Batteries, motor drivers and a control board of a mower sit in a rear enclosure to IP54; this part forms its front, floor and rear. Take the centreline, the front face and the underside as datums. Two frame tubes carry the floor, with M6 nuts 352 mm to each side, 48 and 273 mm behind the front. Flat end plates close both ends, 748 mm apart. A foam-sealed lid lies 253 mm up at the front and slopes to 138 mm at the rear, 294 mm back; its M6 screws are 110 and 330 mm to each side, 16 mm back on top and 117 mm up at the rear. Seven cables leave forward and two downward, 200 mm to each side and 202 mm back. The equipment layout places 28 M5 studs and six board standoffs. Filled, the enclosure weighs 35 kg and sees 3 g; 300 a year.

Water finds seams, so front, floor and rear are one 2 mm DC01 blank with three bends, and the end plates are welded to its edges. No seam crosses the floor.

The front wall ends in a 30 mm lip turned inward. It stiffens the long edge, gives the lid's foam a flat land and takes four of the lid's nuts. The other four sit in the rear wall, which stops 5 mm below the foot of the slope. A 2 mm sheet is too thin for an M6 thread, so these holes are 9 mm, for closed rivet nuts.

Studs and standoffs are pressed into 5 and 4.2 mm holes, which their heads fill, so the floor stays tight without welding. Cable holes are 16.4, 20.4 and 25.4 mm, for standard glands. Four 6.6 mm holes fix the box to the frame. The laser cuts every hole in the flat, and powder coat follows welding.

The part in OpenSCAD (millimetres):

```openscad
// Box body.
//
// x is the mower's left, y its rear, z up, from the mower's origin: the box's front face lies at y = 402, its underside at z = 405.

$fn = 96;
eps = 0.1;

SIDES = [1, -1];  // left, right
CLEAR_6 = 6.6;  // clearance hole
CLIP_X = 290;
TUBE = 50;
RAIL_Z = 380;
REAR_Y = 450;
BUMPER_Y = 675;
RAIL_TOP = RAIL_Z + TUBE / 2;
RIVET_NUT_D = 9;
BOX_T = 2;
BOX_HALF = 374;
BOX_FRONT = 402;
BOX_REAR = 696;
BOX_TOP = 658;
BOX_EAVE = 543;
FLOOR = RAIL_TOP + BOX_T;
BOX_SCREWS = [for (x = [-352, 352], y = [REAR_Y, BUMPER_Y]) [x, y]];
LID_SCREW_XS = [-330, -110, 110, 330];
LID_SCREW_Y = 418;
LID_SCREW_Z = 522;
CLAMP_Y = 448;
CLAMP_STUD_X = 203;
DRIVER_X = 305;
DRIVER_Y = 580;
DRIVER_STUDS = [80, 126];
RECTIFIER = [-275, 469];
FUSE = [120, 525];
BUSBAR = [-120, 525];
CONTACTOR = [135, 610];
STARTER_FUSE = [0, 525];
KEY_FUSE = [110, 560];
GENERATOR_FUSE = [285, 450];
SOLENOID_FUSE = [190, 560];
EQUALISER = [175, 660];
STUD_SPAN = [
    [RECTIFIER, 96],
    [FUSE, 96],
    [STARTER_FUSE, 96],
    [GENERATOR_FUSE, 96],
    [KEY_FUSE, 56],
    [SOLENOID_FUSE, 56],
    [BUSBAR, 96],
    [CONTACTOR, 66],
    [EQUALISER, 86],
];
BOARD = [-45, 618];
BOARD_HOLES = [170, 100];
MOTOR_GLAND_X = 200;
MOTOR_GLAND_Y = 604;
WALL_GLANDS = [  // x, z, diameter
    [-300, 560, 25],  // generator
    [-215, 610, 20],  // starter
    [-295, 610, 20],  // earth
    [-245, 565, 16],  // engine
    [-361, 490, 16],  // right lift
    [361, 490, 16],  // left lift
    [CLIP_X, 615, 16],  // light
];

DRIVER_SPOTS = [for (s = SIDES, x = [1, -1], y = [1, -1])
    [s * DRIVER_X + x * DRIVER_STUDS[0] / 2, DRIVER_Y + y * DRIVER_STUDS[1] / 2]];
CLAMP_SPOTS = [for (s = SIDES) [s * CLAMP_STUD_X, CLAMP_Y]];
UNIT_SPOTS = [for (unit = STUD_SPAN, s = SIDES) unit[0] + [s * unit[1] / 2, 0]];
BOARD_SPOTS = [for (x = [-1, 0, 1], y = [-1, 1]) [x * BOARD_HOLES[0] / 2, y * BOARD_HOLES[1] / 2]];

// A rectangle between two corners, its own corners rounded.
module rounded(low, high, radius) {
    translate(low + [radius, radius])
        offset(r = radius)
            square(high - low - 2 * [radius, radius]);
}

// The section of the bent sheet, y across and z up; the inside radius is the sheet's thickness.
module folded() {
    low = [BOX_FRONT, RAIL_TOP];
    high = [BOX_REAR, BOX_TOP];
    t = [BOX_T, BOX_T];
    difference() {
        rounded(low, high, 2 * BOX_T);
        rounded(low + t, high - t, BOX_T);
        // open above the rear wall and behind the top flange
        translate([BOX_FRONT + 30, BOX_EAVE - 5])
            square([BOX_REAR - BOX_FRONT, BOX_TOP - BOX_EAVE + 10]);
    }
}

// Upright holes from z0 to z1.
module disc(d, z0, z1, at) {
    for (p = at)
        translate([p[0], p[1], z0 - eps])
            cylinder(d = d, h = z1 - z0 + 2 * eps);
}

// A hole along y, from y0 to y1.
module rod(d, x, z, y0, y1) {
    translate([x, y0 - eps, z])
        rotate([-90, 0, 0])
            cylinder(d = d, h = y1 - y0 + 2 * eps);
}

difference() {
    rotate([90, 0, 90])
        linear_extrude(2 * BOX_HALF, center = true)
            folded();

    // floor
    disc(CLEAR_6, RAIL_TOP, FLOOR, BOX_SCREWS);
    disc(5, RAIL_TOP, FLOOR, concat(DRIVER_SPOTS, CLAMP_SPOTS, UNIT_SPOTS));
    disc(4.2, RAIL_TOP, FLOOR, [for (p = BOARD_SPOTS) BOARD + p]);
    disc(25.4, RAIL_TOP, FLOOR, [for (s = SIDES) [s * MOTOR_GLAND_X, MOTOR_GLAND_Y]]);

    // lid screws
    disc(RIVET_NUT_D, BOX_TOP - BOX_T, BOX_TOP, [for (x = LID_SCREW_XS) [x, LID_SCREW_Y]]);
    for (x = LID_SCREW_XS)
        rod(RIVET_NUT_D, x, LID_SCREW_Z, BOX_REAR - BOX_T, BOX_REAR);

    // front wall
    for (g = WALL_GLANDS)
        rod(g[2] + 0.4, g[0], g[1], BOX_FRONT, BOX_FRONT + BOX_T);
}
```
